- Joins the light paths of a measuring microscope: eyepiece, lamp and camera tubes meet in it.
- Datum: the vertical test axis at the chassis' top. Distances count forward.
- Beam: leaves the test axis 26.5 mm below the chassis' top, rises 14° forward, 12 mm wide.
- Eyepiece tube: M24x1, 9 mm long, its 30 mm shoulder 82 mm along the beam.
- Lamp tube: 18 mm, level, from the left, crossing the beam at 33 mm; shoulder 18 mm left of the beam.
- Camera tube: 18 mm, upright, from above, crossing at 55 mm; shoulder 9 mm above the chassis.
- Both end up to 10.6 mm past the beam. Dimples set their angles: lamp tube's top, 13 mm left; camera tube's right, 2 mm up.
- Chassis: notch 37 mm wide; on each side, 24.5 mm out, a 3 mm dowel at 33.5 mm and M4 threads at 27 and 40 mm.
- Room: turret pins sweep to 19 mm; a cup hangs 12.5 mm above the chassis.
- Stray light spoils the image. 400 a year.

Two tubes have to cross one slanted beam and a third has to continue it, so all their seats are cut in a single aluminium block. It is milled, with the beam's bore made on an angle plate, and anodised black against stray light.

The body is 36 mm wide and hangs in the chassis' notch with 0.5 mm on each side. That brings it down to the beam while it rests on two wings. The wings are 6 mm thick; with 4 mm screw heads they stay 2.5 mm under the cup. A hole and a slot for the dowels set the beam's direction, and the slot forgives their spacing.

The back face is at 21.5 mm, 2.5 mm clear of the turret's pins. The lamp and camera bores, both 18 mm, are 22 mm apart along the block, so 4 mm of wall remains between them. They run 12.5 mm past the beam, deeper than the tubes, so each tube stops on its shoulder. An M4 cone-point screw in each dimple fixes the tube's depth and angle together. The eyepiece's thread is 10 mm deep for its 9 mm stem.

The part in CadQuery (millimetres):

```python
"""Optical block. Its origin is on the test axis, level with the chassis' top"""

import math
import cadquery as cq

DOWN = (0, 0, -1)
SIDES = (-1, 1)


def sin(degrees):
    return math.sin(math.radians(degrees))


def cos(degrees):
    return math.cos(math.radians(degrees))


def tan(degrees):
    return math.tan(math.radians(degrees))


PORT_Y = -55
PAD_Z = 451
CHASSIS_T = 8
CHASSIS_FRONT = -46
DECK = PAD_Z + CHASSIS_T
DOWEL = 3
DOWEL_SLOT = 1  # the second dowel of a pair stands in a slot, so much longer than wide
TILT, BEAM_Z, BEAM_D = 14, 432.5, 12
BEAM = (0, -cos(TILT), sin(TILT))
BLOCK_HALF, BLOCK_BACK, BLOCK_FOOT, BLOCK_TOP, BLOCK_FACE, BLOCK_WING = 18, -21.5, 428, 468, 82, (30, 6)
BLOCK_LIP, BLOCK_CHIN = 17, 8  # its face ends so far below the beam, and falls back by so much
OPTICS_SCREWS, OPTICS_DOWELS = ([(s * 24.5, y) for y in rows for s in SIDES] for rows in ((-40, -27), (-33.5,)))
SIDE_TUBE_D = 18
SIDE_TUBE_SEAT = 12.5
LAMP_Y = -33
LAMP_Z, PORT_Z = (BEAM_Z - y * tan(TILT) for y in (LAMP_Y, PORT_Y))
LAMP_LOCK_X, LAMP_LOCK_SINK, CAMERA_LOCK_Z = -13, 10, 461
TUBE_SCREW = (4, 8)
EYE_THREAD = (24, 1)
EYE_STEM = 9
EYE_NUT = EYE_STEM + 1
EYE_CORE = EYE_STEM + 3
METRIC = {2: (0.4, 2.4, 3.8, 1.5), 2.5: (0.45, 2.9, 4.5, 2), 3: (0.5, 3.4, 5.5, 2.5), 4: (0.7, 4.5, 7, 3), 5: (0.8, 5.5, 8.5, 4), 6: (1, 6.6, 10, 5), 8: (1.25, 9, 13, 6), 10: (1.5, 11, 16, 8)}


def moved(point, way, distance):
    return tuple(p + distance * v for p, v in zip(point, way))


BEAM_UP = (0, sin(TILT), cos(TILT))
BLOCK_MOUTH = moved((0, 0, BEAM_Z), BEAM, BLOCK_FACE)


def optical_outline():
    mouth = moved(BLOCK_MOUTH, DOWN, DECK)
    top, low = (moved(mouth, BEAM_UP, s)[1:] for s in ((BLOCK_TOP - BLOCK_MOUTH[2]) / cos(TILT), -BLOCK_LIP))
    return [(BLOCK_BACK, BLOCK_FOOT - DECK), (BLOCK_BACK, top[1]), top, low, (low[0] + BLOCK_CHIN, BLOCK_FOOT - DECK)]


mouth, lamp, top, (wing, thick), (thread, pitch) = moved(BLOCK_MOUTH, DOWN, DECK), LAMP_Z - DECK, BLOCK_TOP - DECK, BLOCK_WING, EYE_THREAD

wings = (
    cq.Workplane("XY")
    .moveTo(0, (CHASSIS_FRONT + BLOCK_BACK) / 2)
    .rect(2 * wing, BLOCK_BACK - CHASSIS_FRONT)
    .pushPoints(OPTICS_SCREWS)
    .circle(METRIC[4][1] / 2)
    .pushPoints(OPTICS_DOWELS[:1])
    .circle(DOWEL / 2)
    .pushPoints(OPTICS_DOWELS[1:])
    .slot2D(DOWEL + DOWEL_SLOT, DOWEL)
    .extrude(thick)
)
part = cq.Workplane("YZ").polyline(optical_outline()).close().extrude(BLOCK_HALF, both=True).union(wings)

beam_plane = cq.Plane(origin=mouth, xDir=(1, 0, 0), normal=BEAM)
for d, depth in ((BEAM_D, BLOCK_FACE), (thread, EYE_NUT), (thread - pitch, EYE_CORE)):
    part = part.cut(cq.Workplane(beam_plane).circle(d / 2).extrude(-depth))

lamp_tube = (
    cq.Workplane("YZ", origin=(-BLOCK_HALF, LAMP_Y, lamp))
    .circle(SIDE_TUBE_D / 2)
    .extrude(BLOCK_HALF + SIDE_TUBE_SEAT)
)
camera_tube = (
    cq.Workplane("XY", origin=(0, PORT_Y, top))
    .circle(SIDE_TUBE_D / 2)
    .extrude(-(BLOCK_TOP - PORT_Z + SIDE_TUBE_SEAT))
)
part = part.cut(lamp_tube).cut(camera_tube)

lamp_lock = cq.Workplane("XY", origin=(LAMP_LOCK_X, LAMP_Y, lamp)).circle(TUBE_SCREW[0] / 2).extrude(top - lamp)
lamp_lock_sink = (
    cq.Workplane("XY", origin=(LAMP_LOCK_X, LAMP_Y, top))
    .circle(METRIC[TUBE_SCREW[0]][1] / 2)
    .extrude(-LAMP_LOCK_SINK)
)
camera_lock = (
    cq.Workplane("YZ", origin=(0, PORT_Y, CAMERA_LOCK_Z - DECK))
    .circle(TUBE_SCREW[0] / 2)
    .extrude(BLOCK_HALF)
)
part = part.cut(lamp_lock).cut(lamp_lock_sink).cut(camera_lock)

result = part
```
